- Carries one end of a gantry bridge along a beam, and holds its drive. One design must serve both ends of two bridges that face opposite ways.
- Datum: centre of the bridge's foot; x points along the beam.
- Below: four guide blocks at x = -75 and 275, y = ±95, each with M8 threads 40 x 40.
- Bridge foot on top: six M12 at x = ±113, y = 0 and ±95; two 10 mm dowels at (113, 47.5) and (-113, -47.5).
- Drive at x = 255: a 68 mm pinion and 78 mm nose pass down, with 6 of movement to either side along y. Its flat mounting plate, 160 x 216, has M10 screws at 110 x 184.
- Oiling wheel, 42 across, at x = 153, 12.7 to either side of centre.
- End stops meet it at y = ±18, beyond x = 340, on a striker 55 long with an M10 stud.
- Also on top: the felt oiling wheel's holder, two M5 at x = 153, y = ±43; a block whose screw sets the drive's mesh, two M6 at x = 232 and 278, on either side at y = ±121; the energy chain's arm, two M8 at x = 152, 70 and 120 to either side of centre; an earth lug, M6 at (320, 128).
- On a long edge: a flag for the limit sensors, two M5 16 apart, with their middle at x = -20 on the +y edge for one bridge and at x = 200 on the -y edge for the other.
- Load: 4.6 kN down, 3.6 kN along x.
- Dry hall; 80 a year.

A single flat plate keeps blocks, bridge and drive in one relation. I mill it all over from S235, 470 x 296 x 25, because the blocks need a true face and steel holds the M12 threads well.

To serve every corner, the patterns for blocks, bridge bolts, drive and end stops repeat on both sides of the centre line. The oiling wheel gets one slot long enough for either position, and there are pin holes to locate the blocks from either side.

The drive plate covers some of the block screws, so their counterbores are 8.5 deep and sink the 8 mm heads. The drive's hole is 92, which leaves the nose 7 all round.

Taken as a beam over the 350 between blocks, with 4.6 kN in the middle, the plate sees about 21 MPa even on the section left by the slot and the screw holes in line with it. The 25 mm gives stiffness and full thread depth.

The model, in build123d:

```python
"""Saddle. x and y count from the centre of the bridge's foot; z = 0 is the plate's underside, where the guide blocks sit."""

import math
from collections import namedtuple
from build123d import *

BRIDGE_BOLTS = (226, 95)
Guide = namedtuple("Guide", "rail_w rail_h waist pitch screw sink height width length steel gap holes thread")
GUIDE = Guide(28, 26, 20.5, 80, 8, 12, 45, 60, 97.4, 70, 6, (40, 40), 10)
BLOCK_HOLES = GUIDE.holes[0]
BLOCK_PIN = 8
X_GAUGE = 190
TOOTH_PITCH = 20 / 3
PINION_TEETH = 30
FELT_TEETH = 18
FELT_OFFSET = 102
FELT_WAY = 44
FELT_HOLDER_HOLES = 86
PINION_R, FELT_R = (teeth * TOOTH_PITCH / (2 * math.pi) for teeth in (PINION_TEETH, FELT_TEETH))
FELT_IN = PINION_R - FELT_R  # a felt's axle is so much nearer the rack than its drive's
DRIVE_PLATE = (160, 216)
DRIVE_SLOTS = (110, 184)
NOSE_HOLE = 92
LEAD_IN = 1
ADJUSTER, ADJUSTER_HOLES, ADJUSTER_GAP = (70, 18, 15), 46, 4
ADJUSTER_AT = DRIVE_PLATE[1] / 2 + ADJUSTER_GAP + ADJUSTER[1] / 2
SADDLE_T = 25
SADDLE_X, SADDLE_W = (-130, 340), 296
X_BLOCKS, X_DRIVE, X_FLAGS = (-75, 275), 255, {-1: -20, 1: 200}
STOP_Y = 18
STRIKER_STUD = 30
FLAG_HOLES = 16
TOW_X = 152
TOW_SCREWS = (70, 120)
SADDLE_EARTH = (320, 128)
PITCH = {3: 0.5, 4: 0.7, 5: 0.8, 6: 1, 8: 1.25, 10: 1.5, 12: 1.75, 16: 2, 18: 1}
CLEARANCE = {3: 3.4, 4: 4.5, 5: 5.5, 6: 6.6, 8: 9, 10: 11, 12: 13.5, 16: 17.5}
COUNTERBORE = {3: 6, 5: 10, 6: 11, 8: 14, 10: 18}
PX = (1, 0, 0)
PY = (0, 1, 0)
NY = (0, -1, 0)
UP = (0, 0, 1)
SIDES = (-1, 1)
Row = namedtuple("Row", "kind size depth out at sink blind", defaults=(0, False))


def spaced(pitch, count=2, middle=0):
    return [middle + pitch * (k - (count - 1) / 2) for k in range(count)]


def grid(xs, ys, zs):
    listed = lambda v: v if isinstance(v, (list, tuple)) else [v]
    return [(x, y, z) for x in listed(xs) for y in listed(ys) for z in listed(zs)]


def four(pitches, z, x=0, y=0):
    return grid(spaced(pitches[0], 2, x), spaced(pitches[1], 2, y), z)


def pairs(middles, pitch):
    return [v for middle in middles for v in spaced(pitch, 2, middle)]


def both_ways(places, middle=0):
    return sorted({middle + s * v for v in places for s in SIDES})


def stud_holes(out, places):
    return Row("tap", 10, STRIKER_STUD / 2 + 3, out, places, blind=True)


BRIDGE_BOLT_XY = (spaced(BRIDGE_BOLTS[0]), spaced(BRIDGE_BOLTS[1], 3))
BRIDGE_PINS = [(s * BRIDGE_BOLTS[0] / 2, s * BRIDGE_BOLTS[1] / 2) for s in SIDES]
SADDLE_ROWS = {"blocks": Row("pass", 8, SADDLE_T, UP, grid(pairs(X_BLOCKS, BLOCK_HOLES), pairs(spaced(X_GAUGE), BLOCK_HOLES), SADDLE_T), 8.5),
               "bridge": Row("tap", 12, SADDLE_T, UP, grid(*BRIDGE_BOLT_XY, SADDLE_T)),
               "pins": Row("ream", 10, SADDLE_T, UP, [(*p, SADDLE_T) for p in BRIDGE_PINS]),
               "drive plate": Row("tap", 10, SADDLE_T, UP, four(DRIVE_SLOTS, SADDLE_T, X_DRIVE)),
               "felt holder": Row("tap", 5, 12, UP, grid(X_DRIVE - FELT_OFFSET, spaced(FELT_HOLDER_HOLES), SADDLE_T), blind=True),
               **{f"block datum {s}": Row("ream", BLOCK_PIN, SADDLE_T, UP, grid(X_BLOCKS, -s * (X_GAUGE - GUIDE.width - BLOCK_PIN) / 2, SADDLE_T)) for s in SIDES},
               **{f"striker {s}": stud_holes(PX, [(SADDLE_X[1], s * STOP_Y, SADDLE_T / 2)]) for s in SIDES},
               "adjuster": Row("tap", 6, 14, UP, grid(spaced(ADJUSTER_HOLES, 2, X_DRIVE), spaced(2 * ADJUSTER_AT), SADDLE_T), blind=True),
               "tow arm": Row("tap", 8, SADDLE_T, UP, grid(TOW_X, both_ways(TOW_SCREWS), SADDLE_T)),
               "earth": Row("tap", 6, 14, UP, [(*SADDLE_EARTH, SADDLE_T)], blind=True),
               "flag of bridge 1": Row("tap", 5, 12, PY, grid(spaced(FLAG_HOLES, 2, X_FLAGS[-1]), SADDLE_W / 2, SADDLE_T / 2), blind=True),
               "flag of bridge 2": Row("tap", 5, 12, NY, grid(spaced(FLAG_HOLES, 2, X_FLAGS[1]), -SADDLE_W / 2, SADDLE_T / 2), blind=True)}


def hole_diameter(row):
    return CLEARANCE[row.size] if row.kind == "pass" else row.size


def core_depth(row):
    """A blind thread is drilled 2.5 pitches deeper than it is tapped."""
    return row.depth + 2.5 * PITCH[row.size]


def facing(origin, out, along=None):
    return Location(Plane(origin, x_dir=along, z_dir=out))


def drill(rows):
    """Cuts a table of holes into the piece that is being built."""
    for row in rows.values():
        if not row.at:
            continue
        with Locations(*[facing(p, row.out) for p in row.at]):
            if row.sink:
                CounterBoreHole(hole_diameter(row) / 2, COUNTERBORE[row.size] / 2, row.sink, row.depth)
            else:
                Hole(hole_diameter(row) / 2, row.depth)
            if row.blind and row.kind == "tap":
                Hole((row.size - PITCH[row.size]) / 2, core_depth(row))


def patch(x0, x1, y0, y1, mode=Mode.ADD):
    """A rectangle between four edges in the sketch that is being drawn."""
    with Locations(((x0 + x1) / 2, (y0 + y1) / 2)):
        Rectangle(abs(x1 - x0), abs(y1 - y0), mode=mode)


def rims(part, diameter):
    return part.edges().filter_by(GeomType.CIRCLE).filter_by(lambda e: abs(2 * e.radius - diameter) < 0.01).sort_by(Axis.Z)


with BuildPart() as plate:
    with BuildSketch() as outline:
        patch(*SADDLE_X, -SADDLE_W / 2, SADDLE_W / 2)
        fillet(outline.vertices(), 6)
        with Locations((X_DRIVE, 0)):
            Circle(NOSE_HOLE / 2, mode=Mode.SUBTRACT)
        with Locations((X_DRIVE - FELT_OFFSET, 0)):  # the rack lies on either side, as the bridge is turned
            SlotCenterToCenter(2 * FELT_IN, FELT_WAY, rotation=90, mode=Mode.SUBTRACT)
    extrude(amount=SADDLE_T)
    chamfer(rims(plate, NOSE_HOLE)[-1], LEAD_IN)
    drill(SADDLE_ROWS)

result = plate.part
```
